When a disconnector is assembled, each fixed contact has to be brought level with the blade that grips it. Tolerances in the posts leave it anywhere from 0 to 3 mm too low. Design a packing piece that brings it within 0.3 mm.

It lies between a steel saddle below and a flat copper bar, 40 mm wide, above. The saddle's flat top is 54 mm long and 32 mm wide; beyond that width its edges are rounded. Two M8 screws pass through on the long centre line, 18 mm either side of the middle, and clamp everything. The packing carries no current by design.

It is outdoors for 25 years. We set 4,500 contacts a year.

One thickness, used in any number, is simpler to stock than a graded set. At 0.5 mm, none to six pieces cover the 3 mm, and the nearest stack is never more than 0.25 mm out.

The shim is 54 x 32 mm, exactly the saddle's flat. Any wider and it would hang over the rounded edges; any smaller and the contact would rest on less support. Two 9 mm holes, 36 mm apart, pass the M8 screws, which also keep the stack from turning.

Flat, thin and needed in thousands, it suits a compound die that pierces and blanks in one stroke, so the holes stay true to the outline. DC01 sheet blanks cleanly. The pieces are tumbled, because a burr would add to every layer, and then zinc plated.

CAD program (CadQuery, mm):

```python
"""Contact shim."""

import cadquery as cq

CLEAR = {5: 5.5, 6: 6.6, 8: 9, 10: 11, 12: 14}
CORNER_R = 1
CAP_BOLTS = 36
SADDLE_L = 54
SHIM_T = 0.5
SHIM_W = 32

result = (
    cq.Workplane("XY")
    .box(SADDLE_L, SHIM_W, SHIM_T, centered=(True, True, False))
    .edges("|Z")
    .fillet(CORNER_R)
    .cut(
        cq.Workplane("XY")
        .rarray(CAP_BOLTS, 1, 2, 1)
        .circle(CLEAR[8] / 2)
        .extrude(SHIM_T)
    )
)
```
